- Job: cushions a child's forearm inside the hard cuff of a prosthetic hand.
- Datum: wrist axis, with x toward the fingers and z toward the cuff's open side.
- Cuff, inside: a U with its flat crown at z = -19.5 and shoulders of 14.5 mm radius. Half width is 21.6 mm at x = -12, growing by 6° a side to the rear edge at x = -80.
- Strap slots in both side walls start at z = -1 and must stay open.
- Arm: about 39 mm wide at x = -25 and 45 mm at x = -75.
- Worn against skin indoors and wiped clean. It has to stay put when the arm slides in.
- 40 a year.

Pressure from the arm falls on the crown and the two shoulders, so one piece covers all three. It is cut flat from adhesive foam sheet and pressed into the cuff, where it bends round the shoulders. That needs no moulded shape, and a worn pad can be replaced.

At 3 mm thick it leaves about 40 mm between its sides at the front end and 50 mm at the rear, enough for the arm at both places. It runs 50 mm along the cuff, from 13 to 63 mm behind the start of the flare, and follows the taper. Short skirts rise 3.5 mm up the side walls past the shoulders and end at z = -1.5, which is 0.5 mm short of the strap slots.

The part in FreeCAD (millimetres):

```python
"""Cuff pad. Cut flat from adhesive foam and pressed into the cuff."""

import math

import FreeCAD as App
import Part
from FreeCAD import Vector

PLAY = 0.2  # a side, between printed faces that slide or turn
PALM_ROWS = [
    (9, 0, -31, 31, 14, 30.9, 3.2),
    (19, 0, -31.3, 31.1, 13, 30.7, 3.1),
    (29, 1, -32.8, 32.2, 11, 30.6, 2.9),
    (39, 3, -33.3, 32.6, 9, 30.5, 2.8),
    (48, 6, -32.9, 32.3, 8.5, 29.7, 2.8),
    (57, 9, -32, 31.3, 7.5, 26, 2.8),
    (65, 11, -30.1, 29.1, 7, 20.5, 2.8),
    (73, 12, -28.1, 27.4, 8, 15.5, 3.2),
    (80, 12, -27.8, 27.2, 9, 13.2, 4),
    (87, 12, -27.8, 27.2, 9, 12.6, 4),
]
PALM_HALF = PALM_ROWS[0][3]
EAR = 5
CUFF_EAR = 4.2
CUFF_HALF = PALM_HALF - EAR - PLAY - CUFF_EAR  # inside, at the ears
CUFF_FRONT = -12
CUFF_FLARE = 6
CUFF_DEPTH = 19.5
CUFF_BEND = 14.5
PAD, PAD_FROM, PAD_TO, PAD_SKIRT = 3, 13, 63, 3.5

WALL = App.Placement(
    Vector(CUFF_FRONT, CUFF_HALF, 0), App.Rotation(Vector(0, 0, 1), -CUFF_FLARE)
)  # inner face of the cuff's wall on the thumb side


def section_point(y, z):
    """A point of the pad's section at its rear end, in the wall's frame."""
    return WALL.multVec(Vector(-PAD_TO, y, z))


centre = (-CUFF_BEND, CUFF_BEND - CUFF_DEPTH)
inner = CUFF_BEND - PAD
slant = math.sqrt(0.5)

outer_top = section_point(0, centre[1] + PAD_SKIRT)
outer_side = section_point(0, centre[1])
outer_middle = section_point(centre[0] + CUFF_BEND * slant, centre[1] - CUFF_BEND * slant)
outer_bottom = section_point(centre[0], centre[1] - CUFF_BEND)
inner_bottom = section_point(centre[0], centre[1] - inner)
inner_middle = section_point(centre[0] + inner * slant, centre[1] - inner * slant)
inner_side = section_point(-PAD, centre[1])
inner_top = section_point(-PAD, centre[1] + PAD_SKIRT)

profile = Part.Wire([
    Part.LineSegment(outer_top, outer_side).toShape(),
    Part.Arc(outer_side, outer_middle, outer_bottom).toShape(),
    Part.LineSegment(outer_bottom, inner_bottom).toShape(),
    Part.Arc(inner_bottom, inner_middle, inner_side).toShape(),
    Part.LineSegment(inner_side, inner_top).toShape(),
    Part.LineSegment(inner_top, outer_top).toShape(),
])
along = WALL.Rotation.multVec(Vector(PAD_TO - PAD_FROM, 0, 0))
side = Part.Face(profile).extrude(along)
other_side = side.mirror(Vector(0, 0, 0), Vector(0, 1, 0))

front = WALL.multVec(Vector(-PAD_FROM, -CUFF_BEND, 0))
rear = WALL.multVec(Vector(-PAD_TO, -CUFF_BEND, 0))
outline = Part.makePolygon([
    Vector(front.x, front.y, -CUFF_DEPTH),
    Vector(rear.x, rear.y, -CUFF_DEPTH),
    Vector(rear.x, -rear.y, -CUFF_DEPTH),
    Vector(front.x, -front.y, -CUFF_DEPTH),
    Vector(front.x, front.y, -CUFF_DEPTH),
])
floor = Part.Face(outline).extrude(Vector(0, 0, PAD))

pad = floor.multiFuse([side, other_side]).removeSplitter()

result = pad
Part.show(result)
```
